A small motor drives the first wheel of a servo's gear train through this pinion, at 9,300 rpm and up to 2.1 mN m. The shaft is 1.5 mm, with four knurled ridges standing to 1.58 mm across. The wheel is nylon with 44 teeth, module 0.3, 20 degree pressure angle and a profile shift of -0.38; its axis is 8.0 mm away, and the ratio must be 44:9. Measured from the wheel's lower face, its teeth run from 0 to 1.0 mm, and a fixed roof lies at 1.9 mm; the motor's fixed bearing boss, round the shaft, ends at -0.5 mm. On assembly the motor comes up from below, so the pinion has to pass a 4.6 mm hole and find the wheel's teeth endwise. Greased, up to 60 C. We need 200,000 a year.

Nine teeth at module 0.3 make a very small gear. Unshifted, they would be undercut, so I shift the profile by +0.45. The tip is then 3.5 mm across and clears the 4.6 mm hole, and the ring between the bore and the tooth roots is 0.36 mm thick.

That thin ring is why it is brass and not plastic, and why the bore is made to the shaft's own 1.5 mm. Only the four ridges cut in, 0.04 mm deep each, and the ring is hardly stretched. Blanks are drilled and turned from rod in one holding, so bore and outside run true, and then hobbed.

A length of 1.8 mm covers the 1 mm wheel with some to spare at both ends, but the press depth is critical: the lower end belongs 0.3 mm below the wheel's lower face, which is only 0.2 mm above the motor's bearing boss, and pressed home it would rub there. The press therefore needs a stop that holds this 0.2 mm gap within 0.1 mm. The teeth's upper ends are bevelled by 0.2 mm to find the wheel, and the bore has a 0.1 mm chamfer at the bottom to start on the shaft.

CAD program (CadQuery, mm):

```python
"""Motor pinion. It stands on its lower end at z = 0, which is 0.3 mm below the wheel's lower face."""

import math
import cadquery as cq

MODULE = 0.3
ANGLE = 20
TEETH = 9
SHIFT = 0.45
ADDENDUM = 0.9
THINNING = 0.06
ROOT_RADIUS = 0.38  # in modules
PINION_H = 1.8
PINION_CHAMFER = 0.1
PINION_LEAD = 0.2
MOTOR_SHAFT = 1.5
PINION_D = MODULE * (TEETH + 2 * (ADDENDUM + SHIFT))

pressure, pitch = math.radians(ANGLE), MODULE * TEETH / 2
base, root, tip = pitch * math.cos(pressure), pitch - MODULE * (1.25 - SHIFT), PINION_D / 2
thickness = MODULE * (math.pi / 2 + 2 * SHIFT * math.tan(pressure)) - THINNING / 2


def flank(radius, side):
    roll = math.acos(min(base / radius, 1))
    angle = thickness / (2 * pitch) + math.tan(pressure) - pressure - math.tan(roll) + roll
    return radius * math.cos(angle), side * radius * math.sin(angle)


# Involute teeth, one of them on +x
start = base if base - root > MODULE / 3 else root
middle = (start + tip) / 2
tooth = (
    cq.Workplane("XY")
    .moveTo(0, 0)
    .lineTo(*flank(start, -1))
    .threePointArc(flank(middle, -1), flank(tip, -1))
    .threePointArc((tip, 0), flank(tip, 1))
    .threePointArc(flank(middle, 1), flank(start, 1))
    .close()
    .extrude(PINION_H)
)
pinion = cq.Workplane("XY").circle(root).extrude(PINION_H)
for i in range(TEETH):
    pinion = pinion.union(tooth.rotate((0, 0, 0), (0, 0, 1), i * 360 / TEETH))
pinion = (
    pinion.edges("|Z")
    .filter(lambda e: math.hypot(e.Center().x, e.Center().y) < root + 1e-3)
    .fillet(ROOT_RADIUS * MODULE)
)

pinion = (
    pinion.faces(">Z").workplane(origin=(0, 0, PINION_H))
    .hole(MOTOR_SHAFT)
)
pinion = (
    pinion.faces("<Z")
    .edges(cq.selectors.NearestToPointSelector((0, 0, 0)))
    .chamfer(PINION_CHAMFER)
)

# the teeth's ends lead into the first gear
lead = (
    cq.Workplane("XZ")
    .polyline([(tip - PINION_LEAD, PINION_H),
               (tip + PINION_LEAD, PINION_H - 2 * PINION_LEAD),
               (tip + PINION_LEAD, PINION_H)])
    .close()
    .revolve(360, (0, 0, 0), (0, 1, 0))
)

result = pinion.cut(lead)
```
